In a motor drive, eight TO-247 devices are screwed in a row to an earthed aluminium heat sink. Their metal backs are live, at up to 60 V and at different potentials. Something must insulate them from the sink and still pass their heat: about 3 W from each of the seven transistors, and up to 10 W from the diode at one end of the row, which carries the whole supply current, 14.6 A at about 0.7 V.

Measured from the line through the screws:

- Eight M3 screws, 22 mm apart.
- Each body is 15.9 mm wide along the row, and reaches 14.75 mm to the leg side and 6.15 mm to the other.
- The legs leave 2 mm above the mounting face and bend upwards 19.75 mm from the line.
- Metal posts stand on the other side; their nearest point is 12 mm from the line.
- The sink runs below 85 °C.
- 2,000 sets a year.

Insulation and heat flow pull against each other, so the layer is soft and thin: 0.3 mm of ceramic-filled silicone on glass cloth. It fills the roughness of both faces under the screws' pressure, and the cloth keeps it from being squeezed through. At about 1 W/mK, 0.3 mm over the 200 mm² or so of a metal back makes 1.5 K/W: the diode's back runs about 15 K above the sink, a transistor's about 5 K.

One strip, 28 x 178 mm, serves all eight devices. Eight loose pads could each be forgotten or slip; this one is placed by its row of 3.4 mm holes.

The strip reaches past the bodies by 3 mm on the leg side and about 4 mm on the other side and at the ends. The live backs therefore have no short path round the edge. On the post side it stops 1.8 mm before the posts, which must stand on bare metal.

The holes sit 3.75 mm off the strip's centre line, because the bodies do not lie centrally about their screws. A steel-rule die cuts outline and holes in one stroke, with 1 mm corners.

The part in CadQuery (millimetres):

```python
"""Transistor thermal pad.

The origin is the middle of the strip's underside; the line through the screws is at x = 3.75, and the legs point to -X.
DEVICES and DEVICE_PAD_X are measured from the centre of the heat sink.
"""

import cadquery as cq

BOARD_HOLE = 3.4
PAD_T = 0.3
FIN_PITCH = 8.25
DEVICES = [(3 * FIN_PITCH, 77 - 22 * i) for i in range(8)]  # bus diode, six bridge transistors, brake transistor
DEVICE_PAD = (28, 178)
DEVICE_PAD_X = 21


def shifted(points, *origins):
    return [(x + at[0], y + at[1]) for at in origins for x, y in points]


size = DEVICE_PAD
thickness = PAD_T
holes = shifted(DEVICES, (-DEVICE_PAD_X, 0))
d = BOARD_HOLE

result = (
    cq.Workplane("XY")
    .box(*size, thickness, centered=(True, True, False))
    .edges("|Z")
    .fillet(1)
    .faces(">Z")
    .workplane(origin=(0, 0, thickness))
    .pushPoints(holes)
    .hole(d)
)
```
